- Turns the drain valve of a steriliser by a quarter turn, from outside the cabinet.
- Datum: the cabinet wall's outer face; outward is positive.
- The valve's stem ends in an 8 mm square, from −20 to −11 mm, with an M4 thread in its end.
- The wall has a 30 mm hole round the stem's axis.
- The valve needs about 1 N m. A rough hand may give 4.
- Wet or gloved fingers. The stem is hot after a cycle, and the knob must not pass that heat on.
- Keep within 45 mm of the wall and 100 mm in diameter.
- Water and ethanol. 600 a year.

The stem stops inside the wall, so the knob needs a long hub. It is 24 mm thick at its end and passes the 30 mm hole with about 2.6 mm all round. The rim is 70 mm across, so 1 N m takes 29 N at the edge. It begins 5 mm off the wall. Eight flutes, 2 mm deep, help wet fingers.

Bakelite insulates from the hot stem and doesn't soften. It is pressed, which asks for draft and fairly even walls, so the knob is hollow behind a 4 mm face.

The socket is 8.4 mm square at its mouth and narrows with its draft to about 8.1 mm at 9 mm depth, so it closes on the square without jamming. Beyond it a 4 mm web carries the head of an M4 screw, reached through a counterbore from the front.

The knob is round and its eight flutes are alike, so without a mark nobody can see whether the drain is open. Whoever tries it during a cycle lets out water at up to 134 °C and 2.3 bar. Its face therefore has a pointer line, a groove 2 mm wide and 0.5 mm deep from 8 to 30 mm off the axis. The groove leaves 3.5 mm of the face, and is filled with white epoxy paint, which withstands ethanol. The valve opens anticlockwise. The wall's designer is asked to etch "shut" above the knob and "open" to its left, a quarter turn apart, in letters 6 mm high that begin 40 mm off the axis, 5 mm clear of the rim. The square goes in four ways, so the knob is put on with the valve shut and the line at "shut".

The model, in OpenSCAD:

```openscad
// Drain knob. z = 0 is the back of its rim, 5 mm outside the cabinet wall's outer face; z points outward.

$fn = 96;

KNOB_D = 70;
KNOB_H = 28;
KNOB_HUB = 25;
SQUARE = 8;

KNOB_WALL = 4;
KNOB_SOCKET = 9;
KNOB_HUB_D = 24;

KNOB_FILLET = 4;
eps = 0.01;

module rod(d, z0, z1) {
    translate([0, 0, z0]) cylinder(d = d, h = z1 - z0);
}

// skirt, roof and hub in one section
module knob_body() {
    lean = atan(1 / KNOB_H);  // the rim is 1 mm smaller in radius at the top
    fillet_z = KNOB_H - KNOB_FILLET;
    fillet_x = KNOB_D / 2 - fillet_z / KNOB_H - KNOB_FILLET / cos(lean);
    steps = 24;

    rotate_extrude()
        polygon(concat(
            [
                [0, -KNOB_HUB],
                [KNOB_HUB_D / 2, -KNOB_HUB],
                [KNOB_HUB_D / 2 + 1, KNOB_H - KNOB_WALL],
                [27, KNOB_H - KNOB_WALL],
                [28, 0],
                [KNOB_D / 2, 0]
            ],
            [for (i = [0 : steps])
                let (a = lean + (90 - lean) * i / steps)
                [fillet_x + KNOB_FILLET * cos(a), fillet_z + KNOB_FILLET * sin(a)]],
            [[0, KNOB_H]]
        ));
}

module finger_flutes() {
    slope = 1 / KNOB_H;
    for (i = [0 : 7])
        rotate([0, 0, 22.5 + i * 45])
            translate([KNOB_D / 2 + 9, 0, -eps])
                cylinder(r1 = 11 - eps * slope, r2 = 12 + eps * slope, h = KNOB_H + 2 * eps);
}

module knob_counterbore() {
    seat = KNOB_SOCKET + KNOB_WALL - KNOB_HUB;
    slope = (6.3 - 5.5) / (KNOB_H - seat);
    translate([0, 0, seat])
        cylinder(r1 = 5.5, r2 = 6.3 + eps * slope, h = KNOB_H - seat + eps);
}

// filled with white paint; it points up, along -x, when the valve is shut
module pointer_line() {
    translate([-30, -1, KNOB_H - 0.5]) cube([22, 2, 0.5 + eps]);
}

// takes the valve's square
module square_socket() {
    taper = 1;
    mouth = SQUARE + 0.4 + 2 * eps * tan(taper);
    end = SQUARE + 0.4 - 2 * KNOB_SOCKET * tan(taper);
    translate([0, 0, -KNOB_HUB - eps])
        linear_extrude(height = KNOB_SOCKET + eps, scale = end / mouth)
            square(mouth, center = true);
}

difference() {
    knob_body();
    finger_flutes();
    pointer_line();
    knob_counterbore();
    rod(4.5, -KNOB_HUB - eps, 0);
    square_socket();
}
```
